This is the straight length of a robot's forearm, between two bolted end flanges. Positions are from the first flange's seat, angles from one mark.
- Flanges: heads 70.96 mm across and 7 mm thick, seated at 0 and 233.5 mm and lying outward from there.
- Screws: ten M3 per flange on a 62 mm circle, reaching 6.4 mm past the seat. First end: 40°, 70°, 100°, 130°, 160°, 220°, 250°, 280°, 310°, 340°. Second end: 20°, 50°, 110°, 140°, 170°, 200°, 230°, 290°, 320°, 350°.
- Pins: one of 3 mm per flange on that circle, at 180° and 270°, reaching 10 mm past the seat.
- Seals: a rubber band presses on each end face, 7 mm outside the seat, between 71 and 74.5 mm across.
- Wires run through the middle.
- Load: 311 N m bending, 70 N m twist. Every gram loads the motors.
- The upper arm passes 63 mm from the axis; 2,000 a year.

The screws need a thick wall and the span does not, so the wall changes along the length. The blank is drawn 6061-T6 tube, 75 mm outside, turned and bored out, then powder coated with the pockets and holes masked: the flanges have only 0.04 mm of play in the pockets, less than a coat takes up.

Each end has a 71 mm pocket, 7 mm deep, that centres the flange and sets the length. For 10 mm behind the seat the bore is only 56 mm, which leaves metal round M3 threads 8 mm deep. In bending a screw sees about 2 × 311 N m / (10 × 31 mm) = 2 kN. The single pin could carry the twist alone, at 70 N m / 31 mm = 2.3 kN.

Over the next 12 mm the bore opens to 67 mm. The 4 mm wall between the ends sees 21 MPa, and boring it out saves about 0.6 kg against a 56 mm bore all through. The end faces stay flat for the rubber bands.

The part in build123d (millimetres):

```python
"""Forearm tube. The first flange's seat is at z = 17 and the second's at z = 250.5; angles run from +x."""

import math
from functools import cache
from build123d import *

FOREARM = 376
ELBOW_OFFSET = 121.5  # upper arm to forearm
PITCH = {2: 0.4, 2.5: 0.45, 3: 0.5, 4: 0.7, 6: 1, 8: 1.25}
RIM_DEPTH = 5  # of the rim that centres a flange
CAM_GAP = 1.7
RING_LAP = 0.5  # of the sliding ring on the housing's nose; pushed right back, it leaves the whole seam open for the spanner
LIP_GAP, LIP, LIP_STEP = 0.1, 0.8, 0.3  # a flange's lip: clear of the rim, its thickness, and the step that centres the sliding ring
SPANNER_LANE = 5
RING_TRACK = RIM_DEPTH + LIP_GAP + LIP  # from the coupling face
HEAD_SEAT = RING_TRACK + LIP_STEP  # the washers' tops
NOSE = LIP_STEP + SPANNER_LANE + RING_LAP  # of a housing: as long as the sliding ring
LINING = 0.5  # on each face of the brake wheel
BRAKE_SHIM = 0.5
PIN_GAP = 0.6
SOLENOID_DROP = 2.5  # of its bosses under the others
ENCODER_BOARD = 1
BOARD_GAP = 8


class Module:
    """The sizes that follow from those of a module."""

    def __init__(m):
        m.mouth = -m.front - NOSE
        m.face = m.mouth - SPANNER_LANE - HEAD_SEAT  # the output flange's face
        m.keyhole_plate = HEAD_SEAT - m.washer
        m.ring_r = m.band_r + 1.4  # outside of the sliding ring and of the lip that it runs on
        m.side = Plane((m.branch - RIM_DEPTH, 0, 0), x_dir=(0, 0, 1), z_dir=(1, 0, 0)).location  # the branch's face
        m.gear_front = m.face + m.flange_centre
        m.gear_back = m.gear_front + m.gear_length
        m.register_r = m.spline_r - 1  # the bore of the hat's brim
        m.cam_z = m.gear_front + CAM_GAP
        m.rib_front = m.gear_back + m.web
        m.seal_z = m.gear_back + 1
        m.spring_z = m.seal_z + m.seal_width + 0.5
        m.front_bearing = m.spring_z + m.wave_spring
        m.deck = m.rib_back + m.bearing_width + m.web  # top of the rear plate's bosses
        m.hub_top = m.rib_back + m.bearing_width + 2
        m.retainer_screw_r, m.retainer_r = m.bearing_r + 2.5, m.bearing_r + 6
        m.solenoid_z = m.deck - SOLENOID_DROP
        m.pin_z = m.solenoid_z + m.solenoid[2] / 2
        m.star_z = m.pin_z - m.star_thickness / 2
        m.guide_r = m.star_r + PIN_GAP
        m.lining_r = m.star_root - 1
        m.pressure_z = m.star_z + m.star_thickness + LINING
        m.shim_z = m.pressure_z + m.pressure_plate + m.brake_spring
        m.clip_z = m.shim_z + BRAKE_SHIM
        m.encoder_z = m.deck + m.spacer
        m.code_top = m.encoder_z - 1.5
        m.shaft_end = m.code_top - 4.5
        m.board_z = m.encoder_z + ENCODER_BOARD + BOARD_GAP
        m.post_top = m.deck + m.post
        m.plug_r = m.lead_r + 2.5  # of the motor's and the brake's plug
        m.rib_angles = [(k + 0.5) * 360 / m.ribs for k in range(m.ribs)]


class Large(Module):
    name = "Large"
    r, nose_r, branch_r, blend = 60, 59.2, 58, 3  # barrel, barrel ahead of its arched step, branch, fillet between them
    front, branch, bevel = 60.5, 68, 2
    step_z, arch, arch_lift = -62, 27.5, 5  # the step: under the branch, and how much higher on the flanks and on the back
    rim_z, cap_top, cap_r, cap_wall, cap_edge, cap_draft = 46, 78, 57.5, 2.5, 6, 2.5
    band_r, spigot_r, flange_centre = 57.2, 55.5, 10
    washer_d, washer = 8, 0.8  # a coupling screw's captive washer: ISO 10673, type S
    bolt, bolt_r, bolt_length, bolt_thread, keyhole, twist = 4, 50, 14, 10.5, 8.5, 8
    bolt_angles = (15, 45, 75, 105, 135, 195, 225, 255, 285, 315)
    face_angles = tuple(range(15, 360, 30))  # the branch's threads, which serve a flange or a collar
    boss = (6.2, 7.6)  # a screw boss's width at the ring and at the rim
    face_rings, face_rib, face_depth, face_turn, pocket_corner, window = (19, 41), 2.6, 32, 15, 1.8, 15
    # Strain-wave unit, hat type, size 25
    gear_r, spline_r, cup_r, gear_length, tooth_width, ratio = 55, 42.5, 31.5, 34, 10, 121
    gear_screw_r, gear_screw_length, flange_screw_r, flange_screw_length = 51, 35, 38.5, 12
    flange_screw_angles = tuple(angle for angle in range(0, 360, 18) if angle % 90)
    ribs, rib_width, rib_back, wall, web = 12, 6.8, 20, 4.8, 4
    stator_r, rotor_r, stack, end_turns = 47, 28, (-13, 9), 6
    shaft_r, shaft_bore, cam_seat_r, rotor_seat_r = 12.5, 15, 11, 14
    bearing, bearing_r, bearing_split, bearing_width, wave_spring, waves = "6805", 18.5, 14.4, 7, 1, 4
    seal_r, seal_width, clip_groove, clip = 16, 4, 11.95, 1.2  # circlip groove to DIN 471
    tube_r, tube_bore_r, hub_r, hub_screw_r, grommet_bore = 7, 5.5, 16, 12.6, 5.2
    star_r, star_root, star_thickness, star_teeth = 23, 19, 2, 4
    # 150 N on two linings of friction 0.3 to 0.4: the wheel slips at 1.35 to 1.8 N m. The joint holds 163 N m or more against 102 of weight,
    # and, driven back through a gear of 70%, takes 311 at most, under the gear's limit of 395
    brake_spring, brake_strip, brake_preload, brake_washer_r, shim_r = 1.3, 0.4, 0.8, 16.5, 17.5
    pressure_plate, tail_flat = 1.5, 1
    solenoid, solenoid_r, pin_d, stroke = (20, 16, 13), 30.5, 4, 3.2  # frame: long, wide, high
    guide, guide_bush_d = (6, 14), 7  # the lug that carries the brake pin: long, wide
    code_r, spacer_r, spacer, post, post_r, board_r = (13.5, 21), 32, 20, 40, 49, 52
    motor_code, output_code = (32, 1.5, "inner"), (32, 1.28, "outer")  # a disc's master track: pole pairs, pole width
    post_angles, plate_screw_angles = (45, 135, 225, 315), (75, 165, 255, 345)
    lead_r, lead_window, encoder_plug, socket_x, socket_y = 36, (15, 11), 335, 27, 5.5


class Small(Module):
    name = "Small"
    r, nose_r, branch_r, blend = 38.5, 37.8, 37.5, 4
    front, branch, bevel = 42, 48.5, 0
    step_z, arch, arch_lift = -43, 16.5, 5
    rim_z, cap_top, cap_r, cap_wall, cap_edge, cap_draft = 33, 61, 37.6, 2, 1.5, 1.5
    band_r, spigot_r, flange_centre = 36.4, 35.5, 8
    washer_d, washer = 6, 0.6
    bolt, bolt_r, bolt_length, bolt_thread, keyhole, twist = 3, 31, 12, 8, 6.8, 10
    bolt_angles = face_angles = (30, 60, 90, 120, 150, 210, 240, 270, 300, 330)
    boss = (5.4, 6.4)
    face_rings, face_rib, face_depth, face_turn, pocket_corner, window = (12, 25), 1.8, 18, 0, 1.2, 13
    # Strain-wave unit, hat type, size 14
    gear_r, spline_r, cup_r, gear_length, tooth_width, ratio = 35, 25, 18, 23.5, 6, 101
    gear_screw_r, gear_screw_length, flange_screw_r, flange_screw_length = 32, 25, 22, 10
    flange_screw_angles = (15, 75, 105, 165, 195, 255, 285, 345)
    ribs, rib_width, rib_back, wall, web = 8, 6, 14, 3.6, 3
    stator_r, rotor_r, stack, end_turns = 28.5, 15, (-10, 5), 5
    shaft_r, shaft_bore, cam_seat_r, rotor_seat_r = 7.5, 11, 7, 8.5
    bearing, bearing_r, bearing_split, bearing_width, wave_spring, waves = "6802", 12, 8.95, 5, 1, 3
    seal_r, seal_width, clip_groove, clip = 10.5, 3, 7.15, 1  # circlip groove to DIN 471
    tube_r, tube_bore_r, hub_r, hub_screw_r, grommet_bore = 5, 3.5, 13.5, 10.2, 3.6
    star_r, star_root, star_thickness, star_teeth = 15.5, 12.5, 1.5, 4
    # 38 N on two linings of friction 0.3 to 0.4: the wheel slips at 0.22 to 0.29 N m. The joint holds 22 N m or more against 8.5 of weight,
    # and, driven back through a gear of 70%, takes 42 at most, under the gear's limit of 70
    brake_spring, brake_strip, brake_preload, brake_washer_r, shim_r = 0.9, 0.2, 0.5, 10.5, 10.5
    pressure_plate, tail_flat = 0.8, 0.6
    # At full speed a gap is open for 3.5 ms; 0.26 N brings the pin onto a square flank in that time, and its spring has 0.6
    solenoid, solenoid_r, pin_d, stroke = (12, 11, 9), 20, 3, 2.5
    guide, guide_bush_d = (3.5, 10), 5
    code_r, spacer_r, spacer, post, post_r, board_r = (11.5, 18), 22.5, 16, 32, 31.5, 34
    motor_code, output_code = (32, 1.28, "inner"), (16, 1.5, "inner")
    post_angles, plate_screw_angles = (60, 180, 300), (22.5, 157.5, 202.5, 337.5)
    lead_r, lead_window, encoder_plug, socket_x, socket_y = 22.5, (12, 7.6), 325, 17, 3.9


LARGE, SMALL = Large(), Small()
LINK_PIN = 3
ELBOW_REACH = 70
ELBOW_DROP = ELBOW_OFFSET + LARGE.face
ELBOW_END = Plane((ELBOW_REACH - RIM_DEPTH, 0, -ELBOW_DROP), x_dir=(0, -1, 0), z_dir=(1, 0, 0)).location
WRIST = Pos(FOREARM, 0, -ELBOW_DROP) * Rot(0, 180, 0)  # wrist 1's module, from the elbow's coupling
FOREARM_R, FOREARM_BORE_R, FOREARM_WALL = 37.5, 28, 4  # bore at the ends and wall between them
FOREARM_BUTT, FOREARM_RAMP = 10, 12  # the length of the thick ends, and of their run-out
PLUG_HEAD = 7
PLUG_THREAD = 8
FOREARM_SPAN = FOREARM - ELBOW_REACH - SMALL.branch + 2 * RIM_DEPTH


def tan(degrees):
    return math.tan(math.radians(degrees))


def circle_of(r, angles, z=0, down=False):
    """Places round the z axis; with down, their own z points the other way."""
    return [Rot(0, 0, a) * Pos(r, 0, z) * Rot(180 * down, 0, 0) for a in angles]


def half_section(corners):
    """A sketch through (r, z) corners; a third number chamfers that corner, or rounds it if negative."""
    with BuildSketch(Plane.XZ) as sketch:
        Polygon(*[corner[:2] for corner in corners], align=None)
        for r, z, size in (corner for corner in corners if len(corner) == 3):
            vertex = sketch.vertices().sort_by_distance((r, z, 0))[0]
            chamfer(vertex, size) if size > 0 else fillet(vertex, -size)
    return sketch.sketch


def turned(corners):
    with BuildPart() as piece:
        revolve(half_section(corners), Axis.Z)
    return piece.part


def drill_depth(d, depth):
    """How deep the tap drill's full diameter goes under a thread of that depth."""
    return depth + 2 * PITCH[d]


@cache
def tapped(d, depth):
    """A blind tapped hole from z = 0 downward, with its core hole and drill point."""
    core, end = (d - PITCH[d]) / 2, drill_depth(d, depth)
    return turned([(0, 0), (0, -end - core * tan(20)), (core, -end), (core, -depth), (d / 2, -depth), (d / 2, 0)])


def both_ends(corners, length):
    """A section from its first half and the mirror image of that."""
    return [*corners, *((r, length - z, *edge) for r, z, *edge in corners[::-1])]


FOREARM_START = RIM_DEPTH + SPANNER_LANE
FOREARM_SEAT = FOREARM_START + PLUG_HEAD
FOREARM_TUBE_ENDS = [Location(), ELBOW_END.inverse() * WRIST * SMALL.side]
FOREARM_PIN, FOREARM_PIN_DEPTH = Pos(-SMALL.bolt_r, 0, FOREARM_SEAT), 10


def forearm_flange_screws(z):
    """Places of the ten screws that hold a flange on its seat."""
    return circle_of(SMALL.bolt_r, [angle + SMALL.twist for angle in SMALL.bolt_angles], z, down=True)


def forearm_tube_section():
    """The seats for the two flanges set the link's length. Only the ends, which take the screws, stay thick."""
    butt = FOREARM_SEAT + FOREARM_BUTT
    return both_ends([(FOREARM_R - FOREARM_WALL, butt + FOREARM_RAMP), (FOREARM_BORE_R, butt), (FOREARM_BORE_R, FOREARM_SEAT),
                      (SMALL.spigot_r, FOREARM_SEAT), (SMALL.spigot_r, FOREARM_START, 0.3), (FOREARM_R, FOREARM_START, 0.3)], FOREARM_SPAN)


with BuildPart() as piece:
    revolve(half_section(forearm_tube_section()), Axis.Z)
    with Locations(*FOREARM_TUBE_ENDS):
        with Locations(*forearm_flange_screws(FOREARM_SEAT)):
            add(tapped(SMALL.bolt, PLUG_THREAD), mode=Mode.SUBTRACT)
        with Locations(FOREARM_PIN):
            Hole(LINK_PIN / 2, FOREARM_PIN_DEPTH)

result = piece.part
```
